- Guides one of two vertical rods on which a cleaning tool slides up and down through a robot's chassis.
- Datum: the chassis's upper face; the plate is 3 mm thick, and the floor is 175 below.
- Rod: 12 mm. It runs in two bought plastic bushes, 14 mm outside with a 20 mm flange, 12 long overall.
- The tool's beam is a channel, open upward, and the rod stands on its web. The web rises to 67 below the datum, and the two walls, 35 apart with the rod midway, to 41 below. Above, 90 mm are free.
- On some rods a spring of 22 mm inner diameter surrounds the part below the chassis.
- A washer on the rod's top lands on the upper bush as the lower stop.
- Loads per rod: 20 N of rearward drag at the floor. Only 25 N press the tool down, and the floor bears them 57 behind the rod, so it must not stick.
- Wet below the chassis.
- Four per robot, 4,000 a year.

Sticking decides the length. With the bushes' middles 117 mm apart, the upper one bears (20 x 119 + 25 x 57) / 117 = 33 N and the lower one 53; at a friction of 0.2 they resist with 17 N, of the 25 N available. At half that spacing it would be 30 N, and the tool would hang.

So the sleeve uses most of the room: 61 mm below the chassis's upper face and 66 above. It is turned from 6061 and is 20 mm outside, which passes inside the spring. A seat 14 mm wide and 16 deep is reamed at each end for the bushes. Between them the bore is 13.7, clear of the rod.

A flange 47 mm across and 5 thick lies on the chassis and squares the sleeve to it. Two 4.5 mm holes, 36 apart, take M4 screws, whose heads clear the sleeve.

The part in CadQuery (millimetres):

```python
"""Guide sleeve."""

import cadquery as cq

CLEAR = {3: 3.4, 4: 4.5, 5: 5.5, 6: 6.6, 8: 9}  # ISO 273, medium
SLEEVE_D, SLEEVE_BORE, SLEEVE_H, SLEEVE_DROP, SLEEVE_FLANGE, SLEEVE_PCD = 20, 14, 66, 61, (47, 5), 36
SLEEVE_WAY, SLEEVE_SEAT = 13.7, 16  # drilled through, and reamed this deep at each end

SIDES = (1, -1)
SLEEVE_HOLES = [(0, s * SLEEVE_PCD / 2) for s in SIDES]


def turned(points):
    """A round piece from its half section through (diameter, z)."""
    return cq.Workplane("XZ").polyline([(d / 2, z) for d, z in points]).close().revolve(360, (0, 0), (0, 1))


SLEEVE_PROFILE = [(SLEEVE_D - 1, SLEEVE_H), (SLEEVE_D, SLEEVE_H - 0.5), (SLEEVE_D, SLEEVE_FLANGE[1]), SLEEVE_FLANGE, (SLEEVE_FLANGE[0], 0), (SLEEVE_D, 0), (SLEEVE_D, 1 - SLEEVE_DROP), (SLEEVE_D - 2, -SLEEVE_DROP)]


def solid_profile(profile, bore=0):
    return [(bore, profile[0][1]), *profile, (bore, profile[-1][1])]


def make_guide_sleeve():
    return (
        turned(solid_profile(SLEEVE_PROFILE, SLEEVE_WAY))
        # H7 for the bushes
        .faces(">Z").workplane(origin=(0, 0, 0)).hole(SLEEVE_BORE, SLEEVE_SEAT)
        .faces("<Z").workplane(origin=(0, 0, 0)).hole(SLEEVE_BORE, SLEEVE_SEAT)
        .copyWorkplane(cq.Workplane("XY", origin=(0, 0, SLEEVE_FLANGE[1])))
        .pushPoints(SLEEVE_HOLES)
        .hole(CLEAR[4], 6)
    )


result = make_guide_sleeve()
```
